- The finger piece by which a child sets a toy's three-way slide switch, through a window in its belly.
- Datum: the switch's face is z 0; the lever's centre in its lowest place is x 0, y 0; +y is up. Millimetres.
- The lever is 3 × 3 and stands 2.6 high. It travels 4 upward with detents every 2, at about 3 N.
- The belly panel's outer face is at z 3.2 and its inner face at about z 1.6. Its window is 6.5 wide and runs from y −3.4 to 7.4.
- Behind the panel, ribs leave a channel 8.2 wide, from y −4.7 to 8.7.
- The piece must not come out through the window, and small fingers must be able to push it.
- 100,000 a year.

Nothing but the switch lever and the window holds this piece, so it needs a foot wider than the window. The flange is 7.6 mm wide, 7 mm long and 1 mm thick. It overlaps the window by 0.55 mm on each side and still runs free in the 8.2 mm channel. At both ends of the 4 mm travel it stays clear of the ribs.

A 3.05 mm square pocket, 2.5 mm deep, fits over the lever. The lever's tip carries the piece, so the flange rides 0.1 mm off the switch. The knob is 6.1 mm across, with 0.2 mm of play a side in the window, and stands 1.4 mm proud of the panel. That includes three ribs, 0.4 mm high, which lie across the travel for grip.

ABS, injection moulded, with the knob in the cavity and the pocket on the core. The knob tapers 1 degree to release.

CAD program (CadQuery, mm):

```python
"""Slider. A ribbed knob over the switch's lever; its flange lies behind the belly panel. z = 0 is the flange's underside, 0.1 above the switch's face."""

import cadquery as cq

SLIDER_D = 6.1
SWITCH_SIZE = (8, 6, 16)

slider = (
    cq.Workplane("XY")
    .box(SWITCH_SIZE[0] - 0.4, 7, 1, centered=(True, True, False))
    .edges("|Z")
    .fillet(1)
    .faces(">Z")
    .workplane(origin=(0, 0, 1))
    .circle(SLIDER_D / 2)
    .extrude(3.1, taper=1)
    .faces(">Z")
    .workplane(origin=(0, 0, 4.1))
    .rarray(1, 1.7, 1, 3)
    .rect(3.8, 0.9)
    .extrude(0.4, taper=15)
    .cut(cq.Workplane("XY").rect(3.05, 3.05).extrude(2.5))
)

result = slider
```
